- Job: the first of two layers that close a training glove's cuff under the wrist and palm.
- Datum: the cuff end of the wrap's lower edge on the little finger's side. The flap joins that edge over 68 mm.
- The wrap's opposite lower edge, on the thumb's side, is 60.5 mm away at the cuff and 73 mm away at the flap's far end.
- A second flap comes down from that opposite edge, turns 90 degrees under the hand at 16 mm inside radius, and lies over this one. Its inner face carries hook tape 44 × 16 mm and 1 mm thick.
- The tape must hold wherever it lands, for wrists of 160 to 190 mm round.
- Worn on skin, opened and closed daily.
- 20,000 a year.

The tape lands in a different place on every wrist, so a sewn-on loop patch would always be too small for someone. I make the whole flap of 2 mm neoprene with loop pile all over its outside. It is cut flat on a steel-rule die and takes its curve when it is sewn in.

From the 68 mm seam it drops 2 mm, then rolls 90 degrees under the hand at 16 mm inside radius. It crosses the palm and turns up the thumb's side through another 90 degrees. That second roll has 13 mm inside radius: with 2 mm of cloth and 1 mm of hooks it nests in the outer flap's 16 mm.

The flap runs on 3 mm past the roll, over a 57 mm wide end, so a let-out cuff still has loops under most of its tape. The tape is 44 mm long across that end, so an end only 39 mm wide would leave at least 5 mm of its hooks bare against the skin. The 18 mm beyond that are all on the side toward the fingers, and that edge is cut straight from 30 mm off the seam to the end. The two corners at its end are rounded by 8 mm.

The part in CadQuery (millimetres):

```python
"""Inner flap."""

import math
import cadquery as cq

CLOTH, HOOK = 2, 1
FLAP_LONG, FLAP_R, FLAP_DROP = 68, 16, 2  # two flaps close under the palm with hook and loop
INNER_END, INNER_SPAN = 3, (7, 64)  # the inner one runs on up the thumb's side, so that the cuff lets out from 155 to 195 round; its end is wider than the 44 mm hook tape
WRAP_ROWS = {0: (-27.5, 33), FLAP_LONG: (-27.5, 45.5)}  # the wrap's lower edges: the little finger's side, the thumb's


def allowance(angle, radius):
    return math.radians(angle) * (radius + CLOTH / 2)


# The first roll, from the wrap's edge down to the hanging cloth
OUTER = FLAP_R + CLOTH
HALF = math.sqrt(0.5)
roll = (
    cq.Workplane("YZ")
    .lineTo(-FLAP_DROP, 0)
    .threePointArc((-FLAP_DROP - OUTER * HALF, -OUTER + OUTER * HALF), (-FLAP_DROP - OUTER, -OUTER))
    .lineTo(-FLAP_DROP - FLAP_R, -OUTER)
    .threePointArc((-FLAP_DROP - FLAP_R * HALF, -OUTER + FLAP_R * HALF), (-FLAP_DROP, -CLOTH))
    .lineTo(0, -CLOTH)
    .close()
    .extrude(FLAP_LONG)
)

# The return's first line on the hanging cloth: X along the line, Y on towards the tip
SPLAY_ANGLE = math.degrees(math.atan2(WRAP_ROWS[FLAP_LONG][1] - WRAP_ROWS[0][1], FLAP_LONG))
SPLAY_X = OUTER * math.sin(math.radians(SPLAY_ANGLE))
SPLAY_Y = OUTER * math.cos(math.radians(SPLAY_ANGLE)) - (WRAP_ROWS[0][1] - WRAP_ROWS[0][0])
INNER_RETURN = cq.Location((SPLAY_X, SPLAY_Y, 0), (0, 0, 1), 180 - SPLAY_ANGLE)
RETURN_R = FLAP_R - CLOTH - HOOK
RETURN_OUTER = RETURN_R + CLOTH
RETURN_WIDTH = allowance(90, RETURN_R)
RETURN_AXIS = cq.Vector(0, 0, -RETURN_OUTER), cq.Vector(1, 0, -RETURN_OUTER)

# The pattern below the first roll
TAKEN_UP = FLAP_DROP + allowance(90, FLAP_R) - OUTER
INNER_TIP = [
    (*(INNER_RETURN * cq.Location((-along, RETURN_WIDTH + INNER_END, 0))).toTuple()[0][:2], 8)
    for along in INNER_SPAN
]
INNER_FLAP = [
    (0, -OUTER, 0),
    (0, -40 + TAKEN_UP, 30),
    *INNER_TIP,
    (FLAP_LONG, -30 + TAKEN_UP, 0),
    (FLAP_LONG, -OUTER, 0),
]

flat = cq.Face.makeFromWires(cq.Wire.makePolygon([cq.Vector(x, y, 0) for x, y, _ in INNER_FLAP], close=True))
for x, y, radius in INNER_FLAP:
    if radius:
        corner = min(flat.Vertices(), key=lambda v: (v.Center() - cq.Vector(x, y, 0)).Length)
        flat = flat.fillet2D(radius, [corner])
flat = flat.moved(INNER_RETURN.inverse)


def roll_zone(flat, steps=8):
    """The curved cloth of the return: a sector of a tube, trimmed to the pattern's edges."""
    far = 300
    marks = [v.Center() for v in flat.Vertices()]
    marks += [e.positionAt(k / 4) for e in flat.Edges() if e.geomType() == "CIRCLE" for k in (1, 2, 3)]
    corners = [round(m.y / RETURN_WIDTH, 3) for m in marks if 0.05 < m.y < RETURN_WIDTH - 0.05]
    shares = sorted({0, 1, *corners, *(k / steps for k in range(steps) if all(abs(k / steps - c) > 0.02 for c in corners))})
    sections = []
    for share in shares:
        y = RETURN_WIDTH * share
        across = cq.Edge.makeLine(cq.Vector(-far, y, 0), cq.Vector(far, y, 0)).intersect(flat)
        ends = [v.Center().x for v in across.Vertices()]
        low, high = min(ends), max(ends)
        frame = [(low, 0, 1), (high, 0, 1), (high, 0, -CLOTH - 1), (low, 0, -CLOTH - 1)]
        wire = cq.Wire.makePolygon([cq.Vector(*p) for p in frame], close=True)
        sections.append(wire.rotate(*RETURN_AXIS, -90 * share))
    sector = (
        cq.Workplane("XZ")
        .moveTo(0, -CLOTH / 2)
        .rect(2 * far, CLOTH)
        .revolve(90, (0, -RETURN_OUTER), (-1, -RETURN_OUTER))
    )
    return sector.intersect(cq.Workplane(obj=cq.Solid.makeLoft(sections, True)))


# The hanging panel, the return and the tip beyond it
cloth = cq.Workplane(obj=cq.Solid.extrudeLinear(flat, cq.Vector(0, 0, -CLOTH)))
side = cq.Workplane("XY").box(800, 400, 20)
panel = cloth.intersect(side.translate((0, -200, 0)))
tip = (
    cloth.intersect(side.translate((0, 200 + RETURN_WIDTH, 0)))
    .translate((0, -RETURN_WIDTH, 0))
    .rotate(*RETURN_AXIS, -90)
)
flap = panel.union(roll_zone(flat)).union(tip)

hanging = cq.Location(cq.Plane(origin=(0, -FLAP_DROP - OUTER, 0), xDir=(1, 0, 0), normal=(0, -1, 0)))
result = roll.union(cq.Workplane(obj=flap.val().moved(hanging * INNER_RETURN)))
```
